- Left half of the outer skin of a 2 m unmanned aircraft; it meets its mirror half on the centre plane. Two a year.
- Datum: floor under the rotor mast; x to port, y aft, z up. The nose is at y −835.
- The wings swing beneath the belly aft of y 96; their tops are at z 82 by y 125 and reach z 92 further aft.
- A wing pivot drum, Ø44, passes the belly at x 120, y 412 and turns.
- Skid legs, Ø10, pass at x 70, y −240 and y 273. Below z 30 the front leg bends aft on a 25 mm radius.
- The rotor mast and a Ø50 motor at z 370 stand through the top, from y −45 to y 129, under a fairing.
- A duct, Ø210, crosses at y 920, z 248 and is bonded in.
- Hatches with 22 mm corners, centre (y, z) and size: (−612, 150) 216 × 104; (−373, 190) 182 × 120; (−70, 218) 216 × 140; (340, 200) 224 × 130; (706, 272) 112 × 100.
- A plug well, 64 × 30 with 7 mm corners, at (−530, 240).
- A pitot tube, Ø4, leaves the nose at z 142. An antenna, Ø4, leaves the top seam at y −647 and leans 20° forward.
- Screws, Ø2.9, enter the top seam at y 212, 372, 866 and 950.
- The lead of a V-tail servo passes the top at x 12, y 906; its plug needs a 10 mm hole.
- The propeller shaft's housing, Ø24 at z 370, stands out of the tail's rear edge to y 1106.
- Air pressure about 1 kPa at 40 m/s. Warm air from inside must leave at the tail.

At two a year a moulded or laid-up skin would mostly pay for its tool. ABS sheet, 1.8 mm thick, is vacuum-formed instead. The program draws an even 1.38 mm wall, but the sheet thins most where the skin is deepest. At y −60 a section 358 mm high becomes about 600 mm of skin, so a sheet clamped at the edge leaves 1.8 × 358 / 600 = 1.1 mm there on average and less at the deepest, and 1.38 mm can't be counted on. Each skin must be gauged before anything is glued in; where it is thinner than drawn, the inside is sanded and glass cloth in epoxy resin makes it up to 1.38 mm. The section leans 3° toward the seam, so the half leaves its mould.

The belly runs flat at z 95 from y 125 to y 520, which leaves 3 mm over the swinging wings. The nose tapers to a point, and the greatest half width is 192 mm.

A router trims the edge and cuts the openings. A notch in the top edge, from y −56 to y 134, clears the mast and motor. The pivot hole is 50 mm, 3 mm clear of the drum all round. The skid holes are 16 mm, 3 mm clear of the rear leg. The front leg has begun its bend where it passes the skin, at about z 22, and is only about 1.1 mm clear of the hole's rear edge. The duct hole is 210.3 mm, which leaves a 0.15 mm glue line. Hatch and well openings follow their given outlines. The skin stops at y 1102, and its open rear edge is the outlet for warm air.

CAD program (CadQuery, mm):

```python
"""Port shell."""

import math
import cadquery as cq

BOND = 0.15
SKIRT = 12  # how far a room runs on past the rim of its skin
TAPPING_CLEAR = 3.2
HULL = [
    (-835, 0, 142, 142, 142, 2, 2),
    (-825, 34, 111, 168, 142, 2, 2),
    (-795, 60, 88, 193, 143, 2, 2),
    (-735, 87, 70, 231, 144, 2, 2.1),
    (-640, 117, 52, 283, 147, 2, 2.2),
    (-500, 152, 31, 334, 150, 2, 2.4),
    (-350, 176, 18, 362, 150, 2.1, 2.7),
    (-200, 187, 15, 375, 150, 2.1, 2.9),
    (-60, 191, 24, 382, 150, 2.1, 3.2),
    (20, 192, 46, 384, 150, 2.1, 4),
    (70, 192, 83, 385, 150, 2.1, 4.6),
    (125, 192, 95, 386, 150, 2.1, 5),
    (250, 191, 95, 388, 150, 2.1, 5),
    (400, 179, 95, 392, 152, 2.1, 5),
    (520, 143, 95, 395, 164, 2.4, 4.6),
    (640, 96, 96, 399, 189, 2.6, 3.9),
    (760, 66, 97, 405, 214, 2.9, 3.2),
    (880, 55, 99, 409, 231, 3, 2.9),
    (1000, 45, 111, 402, 246, 3, 2.7),
    (1070, 29, 156, 393, 276, 2.8, 2.6),
    (1112, 11, 255, 386, 320, 2.6, 2.5),
]
NOSE_Y, NOSE_Z = HULL[0][0], HULL[0][2]
HULL_WALL = 1.38
HULL_DRAFT = 3
FIN_END_Y = 1102  # the fin's edge stays open as the outlet for warm air
MAST_NOTCH = [(-56, 410), (-56, 374), (35, 375), (134, 381), (134, 410)]  # y, z; under the fairing
FIN_NOTCH = [(1088, 410), (1088, 356), (1120, 356), (1120, 410)]  # round the propeller's housing
NOTCH_R = 6.5
HATCHES = {
    "Battery": ((-612, 150), (216, 104)),
    "Avionics": ((-373, 190), (182, 120)),
    "Drive": ((-70, 218), (216, 140)),
    "Wing box": ((340, 200), (224, 130)),
    "Tail": ((706, 272), (112, 100)),
}
HATCH_R = 22
WELL_AT = (-530, 240)
WELL_SIZE = (64, 30)
WELL_R = 7
ANTENNA_Y = -647
ANTENNA_LEAN = 20
ANTENNA_HOLE = 4
PITOT_D = 4
SPINE_SCREW_Y, TAIL_SCREW_Y = (212, 372), (866, 950)
DUCT_Y, DUCT_R, DUCT_WALL = 920, 104, 1
DUCT_HOLE = DUCT_R + DUCT_WALL + BOND
FRONT_BULKHEAD_Y = -254
PLY = 4
PLUG_WAY = 10  # a hole that passes a servo's plug
SKID_X = 70
SKID_HOLE = 16
SOCKET = (20, 30, 22)  # square, height, depth of its hole
LAY_Z = 248
PIVOT_X, PIVOT_Y, SWING = 120, 412, 85
BELLY_HOLE = 50
CRANK_R = 50
CRANK_ANGLE = 102.5
SWING_LINK = 125
CROSS_X = 30
CROSS_T = 15
SWING_BLOCK_T = 14
TAIL_LEAD_HOLE = (12, 906)


def interval(xs, x):
    """The index of the step of the rising values xs that holds x."""
    return min(max(sum(a <= x for a in xs) - 1, 0), len(xs) - 2)


def smooth(xs, rows, x):
    """The row at x, on curves that pass through the given rows and never overshoot them."""
    k = interval(xs, x)

    def rate(i, j):
        return (rows[i + 1][j] - rows[i][j]) / (xs[i + 1] - xs[i])

    def slope(i, j):
        if i in (0, len(xs) - 1):
            return rate(min(i, len(xs) - 2), j)
        p, q, a, b = rate(i - 1, j), rate(i, j), xs[i] - xs[i - 1], xs[i + 1] - xs[i]
        return 3 * (a + b) / ((2 * b + a) / p + (b + 2 * a) / q) if p * q > 0 else 0

    h = xs[k + 1] - xs[k]
    t = (x - xs[k]) / h
    return [
        (1 + 2 * t) * (1 - t) ** 2 * rows[k][j]
        + t * (1 - t) ** 2 * h * slope(k, j)
        + t * t * (3 - 2 * t) * rows[k + 1][j]
        + t * t * (t - 1) * h * slope(k + 1, j)
        for j in range(len(rows[k]))
    ]


def evenly(points, count):
    """So many points at even steps along a fine chain of points."""
    run = [0]
    for a, b in zip(points, points[1:]):
        run.append(run[-1] + math.dist(a, b))
    spots = []
    for k in range(count):
        s = run[-1] * k / (count - 1)
        i = interval(run, s)
        t = (s - run[i]) / (run[i + 1] - run[i])
        spots.append(tuple(a + (b - a) * t for a, b in zip(points[i], points[i + 1])))
    return spots


def unit(v):
    size = math.hypot(*v)
    return tuple(a / size for a in v)


def fair(points):
    """A spline through points, at even steps of its parameter."""
    points = [cq.Vector(*p) for p in points]
    ends = [
        (a * -3 + b * 4 - c) * (way / 2)
        for (a, b, c), way in ((points[:3], 1), (points[:-4:-1], -1))
    ]
    return cq.Edge.makeSpline(points, tangents=ends, parameters=list(range(len(points))), scale=False)


def closed(points, *corners):
    """A spline through points, shut by straight lines through the corners."""
    back = [cq.Vector(*p) for p in (points[-1], *corners, points[0])]
    return cq.Wire.assembleEdges([fair(points), *(cq.Edge.makeLine(a, b) for a, b in zip(back, back[1:]))])


def sunk(curve, at, depth):
    """The section curve(at) of a lofted face, moved in by depth along the face's normals."""
    here, before, after = curve(at), curve(at - 0.02), curve(at + 0.02)
    moved = []
    for k, (p, a, b) in enumerate(zip(here, before, after)):
        u = [j - i for i, j in zip(here[max(k - 1, 0)], here[min(k + 1, len(here) - 1)])]
        v = [j - i for i, j in zip(a, b)]
        normal = unit((u[1] * v[2] - u[2] * v[1], u[2] * v[0] - u[0] * v[2], u[0] * v[1] - u[1] * v[0]))
        moved.append(tuple(i + depth * n for i, n in zip(p, normal)))
    return moved


def hull_row(y):
    return smooth([math.sqrt(r[0] - NOSE_Y) for r in HULL], [r[1:] for r in HULL], math.sqrt(y - NOSE_Y))


def hull_curve(y):
    """The port half of the section at y, from keel to crown."""
    half, keel, crown, mid, above, below = hull_row(y)
    fine = []
    for k in range(-120, 121):
        high, n = (crown - mid, above) if k > 0 else (mid - keel, below)
        c, s = math.cos(k * math.pi / 240), math.sin(k * math.pi / 240)
        r = (abs(c) ** n + abs(s) ** n) ** (-1 / n)
        fine.append((half * r * c, y, mid + (high - half * r * c * math.tan(math.radians(HULL_DRAFT))) * r * s))
    return evenly(fine, 37)


def hull_stations():
    """Where the loft's sections stand: closer together where the outline turns."""
    ys = [NOSE_Y + 0.2 + (HULL[-1][0] - NOSE_Y - 0.3) * (k / 600) ** 2 for k in range(601)]
    return [p[0] for p in evenly([(y, 1.8 * hull_row(y)[0], 1.8 * hull_row(y)[1]) for y in ys], 72)]


def hull(depth=0.0):
    """The port half of the fuselage; with depth, the room so far under its face, which runs on past the centre plane."""
    stations, sections = hull_stations(), []
    for y in stations:
        points = sunk(hull_curve, y, depth) if depth else hull_curve(y)
        if y in (stations[0], stations[-1]):
            points = [(p[0], y + (depth if y < NOSE_Y + 1 else 0), p[2]) for p in points]
        lean = SKIRT * math.tan(math.radians(HULL_DRAFT))
        skirt = [(-SKIRT, points[-1][1], points[-1][2] + lean), (-SKIRT, points[0][1], points[0][2] - lean)]
        sections.append(closed(points, *(skirt if depth else [])))
    return cq.Solid.makeLoft(sections)


def crown(y):
    return hull_row(y)[2]


def polar(r, angle):
    return r * math.cos(math.radians(angle)), r * math.sin(math.radians(angle))


def rod(d, at, way, length):
    return cq.Solid.makeCylinder(d / 2, length, cq.Vector(*at), cq.Vector(*way))


def pane(at, size, radius):
    return cq.Workplane("YZ").center(*at).rect(*size).extrude(200).edges("|X").fillet(radius)


CRANK_PINS = [
    (PIVOT_X + dx, PIVOT_Y + dy)
    for dx, dy in (polar(CRANK_R, CRANK_ANGLE + a) for a in (0, SWING))
]
CROSS_Y = [y - math.sqrt(SWING_LINK**2 - (x - CROSS_X) ** 2) for x, y in CRANK_PINS]  # wings spread, wings stowed
SWING_BLOCK_Y = CROSS_Y[1] - CROSS_T / 2
SKID_Y = (FRONT_BULKHEAD_Y + PLY + SOCKET[0] / 2, SWING_BLOCK_Y - SWING_BLOCK_T / 2)
ANTENNA = cq.Vector(0, ANTENNA_Y, crown(ANTENNA_Y))
ANTENNA_WAY = cq.Vector(0, *polar(1, 90 + ANTENNA_LEAN))
SHELL_HOLES = [
    (BELLY_HOLE, (PIVOT_X, PIVOT_Y, 95), (0, 0, 1), 20),
    (SKID_HOLE, (SKID_X, SKID_Y[0], 12), (0, 0, 1), 20),
    (SKID_HOLE, (SKID_X, SKID_Y[1], 90), (0, 0, 1), 20),
    (PITOT_D + 0.2, (0, NOSE_Y - 1, NOSE_Z), (0, 1, 0), 6),
    (ANTENNA_HOLE + 0.2, (ANTENNA + ANTENNA_WAY * 2).toTuple(), (ANTENNA_WAY * -1).toTuple(), 7),
    (PLUG_WAY, (*TAIL_LEAD_HOLE, 410), (0, 0, -1), 12),
    *((TAPPING_CLEAR, (0, y, crown(y) + 1), (0, 0, -1), 5) for y in SPINE_SCREW_Y + TAIL_SCREW_Y),
]


def half_shell():
    half = (
        cq.Workplane("XY")
        .box(200 - BOND / 2, FIN_END_Y - NOSE_Y + 1, 420, centered=False)
        .translate((BOND / 2, NOSE_Y - 1, 0))
    )
    shell = cq.Workplane(obj=hull()).intersect(half).cut(cq.Workplane(obj=hull(HULL_WALL)))
    shell = shell.cut(cq.Workplane(obj=rod(2 * DUCT_HOLE, (-5, DUCT_Y, LAY_Z), (1, 0, 0), 100)))
    for notch in (MAST_NOTCH, FIN_NOTCH):
        outline = cq.Sketch().polygon([*notch, notch[0]]).vertices().fillet(NOTCH_R).reset()
        shell = shell.cut(cq.Workplane("YZ").workplane(offset=-5).placeSketch(outline).extrude(100))
    for d, at, way, depth in SHELL_HOLES:
        shell = shell.cut(cq.Workplane(obj=rod(d, at, way, depth)))
    return shell


shell = half_shell()
for at, size in HATCHES.values():
    shell = shell.cut(pane(at, size, HATCH_R))
shell = shell.cut(pane(WELL_AT, WELL_SIZE, WELL_R))

result = shell
```
